Two arms carry the moulded ASA roof of a robotic mower's dock, each from a hinge pin that is the datum here, with x running back along the closed roof and z up from it. The roof sits on the arm at z = 30 mm, with split pegs 7.8 mm thick at x = -429, -249 and -75 and M4 threaded inserts at x = -339 and -162; a folded steel bracket, 28 mm wide, joins the arm's underside at z = 20 from x = -26 to -10, and when the roof stands upright the arm's rear end must rest on a head whose top is 6 mm above the pin and which spans 16 to 26 mm behind it. A hand that lifts the front edge works against 6.5 N m of friction at each hinge, in rain and sun, and 100,000 arms are needed a year.

The seat and the bracket leave 10 mm of height, so the arm is a flat tube, 30 x 10 x 1.5 mm. Mild steel welds to the bracket and needs only sawing and drilling; powder coat keeps off rust.

The weakest section is at a 9 mm peg hole. There 6.5 N m gives at most 28 MPa, far below the steel's 235.

The arm is 481 mm long and ends 6 mm short of the pin. Turned upright, that end lands on top of the head and stops the roof.

A warm ASA roof outgrows steel by about 0.6 mm over the 180 mm between pegs at 40 degrees of warming. Only the middle hole, 8 mm, therefore locates; the outer two are 9 mm. At each screw the lower wall has a 4.5 mm hole and the upper one 7.2 mm, which lets in a spacer sleeve that stands on the lower wall, so the screw can't crush the tube.

CAD program (build123d, mm):

```python
"""Roof arm."""

import math
from build123d import *

DRAFT = 1  # degrees
M4_CLEAR = 4.5
TUBE, TUBE_WALL, TUBE_R = (10, 30), 1.5, 2
SLEEVE_HOLE = 7.2
HEAD_TOP = 191
PIN_Z = 185
ARM_Z, ARM_X, ARM_SCREWS, ARM_PEGS = 20, (-487, PIN_Z - HEAD_TOP), (-339, -162), (-429, -249, -75)
ARM_PEG_HOLES = (9, 8, 9)  # the middle peg locates the roof; the outer two have room for its shrinkage and warmth


def tan(degrees):
    return math.tan(math.radians(degrees))


def oblong(x0, x1, y0, y1, r=0):
    return [(x0, y0, r), (x1, y0, r), (x1, y1, r), (x0, y1, r)]


def centred(length, width, r=0, at=(0, 0)):
    return oblong(at[0] - length / 2, at[0] + length / 2, at[1] - width / 2, at[1] + width / 2, r)


def outline(corners, z=0, inset=0):
    """A closed wire through corners (x, y, radius) at height z, set in by inset."""
    if sum(a[0] * b[1] - b[0] * a[1] for a, b in zip(corners, corners[1:] + corners[:1])) < 0:
        corners = corners[::-1]
    points, bends = [Vector(c[0], c[1], z) for c in corners], []
    for k, point in enumerate(points):
        u, v = (point - points[k - 1]).normalized(), (points[(k + 1) % len(points)] - point).normalized()
        turn = math.atan2(u.cross(v).Z, u.dot(v))
        point += Vector(0, 0, 1).cross(u + v) * (inset / (1 + u.dot(v)))
        r = max(corners[k][2] - inset * math.copysign(1, turn), 0.4) if corners[k][2:] and corners[k][2] else 0
        reach = r * abs(math.tan(turn / 2))
        bends.append((point - u * reach, point + (v - u).normalized() * (r / math.cos(turn / 2) - r) if r else None, point + v * reach))
    edges = []
    for (start, middle, end), following in zip(bends, bends[1:] + bends[:1]):
        if middle is not None:
            edges.append(Edge.make_three_point_arc(start, middle, end))
        edges.append(Edge.make_line(end, following[0]))
    return Wire(edges)


def peg(d, z0, z1, at=(0, 0), draft=DRAFT):
    """A round extrusion that has its diameter at z0 and narrows toward z1; a negative draft widens it."""
    base, height = Plane((at[0], at[1], z0), x_dir=(1, 0, 0), z_dir=(0, 0, z1 - z0)), abs(z1 - z0)
    return Solid.make_cone(d / 2, d / 2 - height * tan(draft), height, base) if draft else Solid.make_cylinder(d / 2, height, base)


def drill(d, places, z0, z1, plane=Plane.XY):
    """Feature: plain holes."""
    add([plane * peg(d, z0, z1, at, 0) for at in places], mode=Mode.SUBTRACT)


def tube_section(plane):
    size = centred(*TUBE, TUBE_R)
    return plane * Face(outline(size), [outline(size, 0, TUBE_WALL)])


with BuildPart() as arm:
    extrude(tube_section(Plane((ARM_X[0], 0, ARM_Z + TUBE[0] / 2), x_dir=(0, 0, 1), z_dir=(1, 0, 0))), ARM_X[1] - ARM_X[0])
    drill(M4_CLEAR, [(x, 0) for x in ARM_SCREWS], ARM_Z - 1, ARM_Z + TUBE[0] + 1)
    drill(SLEEVE_HOLE, [(x, 0) for x in ARM_SCREWS], ARM_Z + TUBE[0] / 2, ARM_Z + TUBE[0] + 1)
    for x, d in zip(ARM_PEGS, ARM_PEG_HOLES):
        drill(d, [(x, 0)], ARM_Z - 1, ARM_Z + TUBE[0] + 1)

result = arm.part
```
